A drone's elevator is a slim wedge with a foam core and a wooden front spar, and this part covers its top. The bay it swings in is 1,092 mm long, and the fixed skin ahead ends 66 mm before the trailing edge. The core's top is flat, slopes by 6.3 degrees and lies 0.65 mm below the tailplane's outer surface. A fabric hinge strip is glued under this part's front edge. The surface swings 15 degrees each way and carries about 35 N of air load, spread evenly. Mass behind the hinge should be low, and it must stand rain and sun under paint. One per aircraft makes 40 a year.

Because the core's top is flat, the skin can be flat too. That saves a forming plug: a laser cuts a plain rectangle from ABS sheet, and it is painted.

It is 0.5 mm thick. That leaves up to 0.15 mm for glue in the 0.65 mm above the core, so it doesn't stand above the tailplane. Core and spar support all but its last few millimetres, and 35 N over 0.068 m² is only about 0.5 kPa, so a thicker sheet would just add mass behind the hinge.

The length is 1,089 mm, which leaves 1.5 mm free at each end of the bay. The width is 62.8 mm. Its front edge stands 2 mm behind the fixed skin, and the fabric bridges that gap. Its rear edge stops 1.6 mm short of the nominal trailing edge, where the wedge has closed to a glue line.

The model, in FreeCAD:

```python
"""Elevator upper skin, drawn flat as it is cut: x along the span from one end, y aft from its front edge, z up from its glued face."""

import FreeCAD as App
import Part
from FreeCAD import Vector

FLAP_END_GAP = 1.5
FLAP_SKIN = 0.5
flap_span = (-546, 546)

start = flap_span[0] + FLAP_END_GAP
length = flap_span[1] - FLAP_END_GAP - start
width = 62.8

result = Part.makeBox(length, width, FLAP_SKIN, Vector(0, 0, 0))
Part.show(result)
```
